Design the plate that carries the work motor above our grinder's workhead and closes the back of its belt guard. 120 a year.

Zero is the work axis on the head's front face, 140 mm square, with M8 threads at ±58 across, 58 up and 52 down. A 100 mm spindle collar turns within the plate, in front of a sealed bearing. The 120 mm belt pulley starts 11 mm out.

The motor's slide plate lies behind, its axis 148 mm up, with M8 threads at ±68 across and ±22 in height. It shifts ±6 mm vertically to tension the belt. Its 40 mm pulley reaches through to the belt, 20 mm out.

The guard is 160 mm wide, from 78 mm below to 205 above. It stands on M6 spacers at ±60, 92 up. Screw heads on the foot pass 81 mm below when the head swivels.

The belt pulls 1000 N at most and must run straight.

A flat plate joins head and motor: 10 mm mild steel, laser cut, tapped and painted. Thicker than 11 mm, it would touch the belt pulley.

Its outline is the guard's, 160 x 283 mm, which closes the guard's back and stays above the foot's screw heads.

The belt pulls 15 mm in front of the plate's middle, which gives 1000 x 15 = 15,000 N mm. Between the slots 100 mm of width remain, so the stress is 15,000 / (100 x 10² / 6) = 9 MPa. Over the 56 mm between the head's top and the motor's lower screws, the plate tilts by 15,000 x 56 / (210,000 x 13,300) = 0.0003 rad, so the belt runs straight.

Four 9 mm slots give the motor its 12 mm of travel. A 46 mm slot leaves 3 mm round its pulley. The 102 mm hole leaves a 1 mm gap round the collar, so that it turns freely. Grinding grit, at about 0.25 mm, can pass this gap; the bearing's own seals must keep it out.

The model, in CadQuery:

```python
"""Work front plate."""

import cadquery as cq


def span(size, at=0):
    return (at - size / 2, at + size / 2)


def grid(us, vs):
    return [(u, v) for u in us for v in vs]


CLEAR = {4: 4.5, 5: 5.5, 6: 6.6, 8: 9, 10: 11, 12: 13.5, 16: 17.5}
WORK_PLATE_T = 10
WORK_COLLAR = (100, 85)
WORK_SCREWS = grid(span(116), (-52, 58))
SERVO_AT = (0, 148)
WORK_PULLEYS = (120, 40)
SERVO_SHIFT = 12
SERVO_CLAMPS = grid(span(136), span(44))
DRIVER_GUARD = (160, (-78, 205))
DRIVER_PILLARS = grid(span(120), [92])

width, (bottom, top) = DRIVER_GUARD
plate = (
    cq.Workplane("XY", origin=(0, bottom, 0))
    .box(width, top - bottom, WORK_PLATE_T, centered=(True, False, False))
    .edges("|Z")
    .fillet(4)
)

holes = (
    cq.Workplane("XY")
    .pushPoints(WORK_SCREWS)
    .circle(CLEAR[8] / 2)
    .pushPoints([(0, 0)])
    .circle((WORK_COLLAR[0] + 2) / 2)
    .pushPoints(DRIVER_PILLARS)
    .circle(6 / 2)
    .extrude(WORK_PLATE_T)
)

pulley_slot = WORK_PULLEYS[1] + 6
slots = (
    cq.Workplane("XY", origin=(*SERVO_AT, 0))
    .slot2D(SERVO_SHIFT + pulley_slot, pulley_slot, 90)
    .pushPoints(SERVO_CLAMPS)
    .slot2D(SERVO_SHIFT + CLEAR[8], CLEAR[8], 90)
    .extrude(WORK_PLATE_T)
)

result = plate.cut(holes).cut(slots)
```
